On a combat robot the lower jaw hangs on a 16 mm pin between two uprights. At each side there is a 16 mm gap between the jaw's steel gusset and the upright. Design the spacer that fills it; two a year, and the same piece should fit left and right.

From the pin's axis: the jaw has a round spigot, 20 mm across, that stands 2.2 mm out of the gusset around the pin. A tab on the gusset, with an M5 thread, has its top face 15 mm below the axis and its hole 57 mm ahead, 7.7 mm out from the gusset. The spacer is held there. A rest on the robot's body, 3 mm thick and flat against the upright, comes up to 15.3 mm below the axis, from 6 mm behind it to 20 mm ahead; the jaw lies on it, through this spacer, until the pin is in.

The pin's main load goes through the steel. The pin must not rattle, though, and has to come out by hand tools.

Since the steel carries the pin's load, the spacer can be light and a little soft: HDPE, milled from plate. It won't scrape paint or rust, and it gives under a sideways shove.

It is 15.4 mm thick, which leaves 0.6 mm in the gap for lowering the jaw in. The outline is 79 x 40 mm: it reaches forward over the tab, and its flat underside, 15 mm below the axis, sits on the tab and meets the rest at assembly.

The pin passes through a 16.2 mm hole. Round it, both faces have a recess 20.1 mm across and 2.5 mm deep. One of them centres the block on the jaw's spigot; with one on each face, the same block fits either side.

A 5.5 mm hole runs down through the front for the screw into the tab. A second hole, tapped M5, leads from the top to the pin. An M5 screw in it presses on the pin and stops the rattle.

CAD program (build123d, mm):

```python
"""Pivot block. White spacer between frame and upright, drawn about the pin's axis, with x ahead, y up (BLOCK_Z holds heights) and z along the pin from one face; a screw from the top keeps the pin from rattling."""

from build123d import *

CLEAR = {3: 3.4, 4: 4.5, 5: 5.5, 6: 6.6}
PIVOT_HOLE = 16.2
SLEEVE_SPIGOT = 20
BLOCK_X, BLOCK_Z, BLOCK_T, BLOCK_SCREW = (-15, 64), (-15, 25), 15.4, 57
BLOCK_PILOT = 2.5


def along(point, way):
    """Place with z along way."""
    way = Vector(way).normalized()
    return Location(Plane(point, x_dir=Vector(0, 0, 1) if abs(way.Z) < 0.01 else Vector(0, 1, 0).cross(way), z_dir=way))


def rounded(points, radius):
    """Face of a polygon with rounded corners: one radius, or one for each corner."""
    radii = radius if isinstance(radius, (list, tuple)) else [radius] * len(points)
    points = [Vector(p) for p in points]
    face = Face(Wire.make_polygon(points))
    for point, r in zip(points, radii):
        if r:
            face = face.fillet_2d(r, [face.vertices().sort_by_distance(point)[0]])
    return face if face.normal_at().Z > 0 else -face


BLOCK_SEAT = SLEEVE_SPIGOT + 0.1

with BuildPart() as block:
    with BuildSketch():
        add(rounded([(BLOCK_X[0], BLOCK_Z[0]), (BLOCK_X[1], BLOCK_Z[0]), (BLOCK_X[1], BLOCK_Z[1]), (BLOCK_X[0], BLOCK_Z[1])], 2))
    extrude(amount=BLOCK_T)
    Hole(PIVOT_HOLE / 2)
    with Locations(Pos(0, 0, 0), Pos(0, 0, BLOCK_T)):
        Cylinder(BLOCK_SEAT / 2, 2 * BLOCK_PILOT, mode=Mode.SUBTRACT)
    with Locations(along((0, BLOCK_Z[1], BLOCK_T / 2), (0, 1, 0))):
        Hole(5 / 2, BLOCK_Z[1])
    with Locations(along((BLOCK_SCREW, BLOCK_Z[1], BLOCK_T / 2), (0, 1, 0))):
        Hole(CLEAR[5] / 2, BLOCK_Z[1] - BLOCK_Z[0])

result = block.part
```
